A sliding carriage hangs under a profile rail, 20 wide and 17.5 high, and must be stopped before it runs off the end, at a point the fitter can adjust by a few millimetres. Measured from the frame's middle, the carriage plate's edge should stop at 358, a grease nipple on its runner block then reaches 358.8, and the rail ends at 376; measured down from the pad that the rail is screwed to, the 12 thick plate has its centre at 36. The pad is 50 wide and 12 thick, with M5 threads at 369.5, 18 either side of the rail, the carriage can push with 220 N, and four stops to a tool make 160 a year.

The stop has to straddle the rail and still reach the plate below it, so it is a small bridge, 50 wide and 42 high. It is sawn from 6061 flat bar. The notch, 21 × 18.5, is milled and clears the rail by 0.5 at each side and 1 below.

At 13 thick it fills the rail's last 13 mm and stays 4 clear of the nipple. An M6 thread at 36 down takes a set screw that meets the plate's edge at mid-thickness; turning it adjusts the end point. Two 5.5 holes run the full height for long M5 screws. The 220 N push makes 7.9 N m at the pad. With the screws 6.5 from the tilting edge, each one sees about 600 N, which an M5 holds easily.

The part in CadQuery (millimetres):

```python
"""End stop. Bridges a rail's end: x across the rail, y down from the pad."""

import cadquery as cq

CLEAR = {3: 3.4, 4: 4.5, 5: 5.5, 6: 6.6, 8: 9, 10: 11, 12: 13.5}  # clearance holes, ISO 273 medium
PILLOW_H = 36.5
BLOCK_H = 30
PLATE_T = 12
PLATE_TOP = PILLOW_H + PLATE_T
TUBE_W = 50
PAD_Z = PLATE_TOP + BLOCK_H
STOP_T, STOP_H, STOP_NOTCH, STOP_SCREWS = 13, 42, (21, 18.5), 18
STOP_SET = PAD_Z - PILLOW_H - PLATE_T / 2  # the set screw, below the pad

notch_w, notch_h = STOP_NOTCH

stop = (
    cq.Workplane("XY")
    .polyline(
        [
            (-TUBE_W / 2, 0),
            (-notch_w / 2, 0),
            (-notch_w / 2, notch_h),
            (notch_w / 2, notch_h),
            (notch_w / 2, 0),
            (TUBE_W / 2, 0),
            (TUBE_W / 2, STOP_H),
            (-TUBE_W / 2, STOP_H),
        ]
    )
    .close()
    .moveTo(0, STOP_SET)
    .circle(6 / 2)  # tapped M6
    .extrude(STOP_T / 2, both=True)
    .faces(">Y")
    .workplane(origin=(0, STOP_H, 0))
    .pushPoints([(-STOP_SCREWS, 0), (STOP_SCREWS, 0)])
    .hole(CLEAR[5])
)

result = stop
```
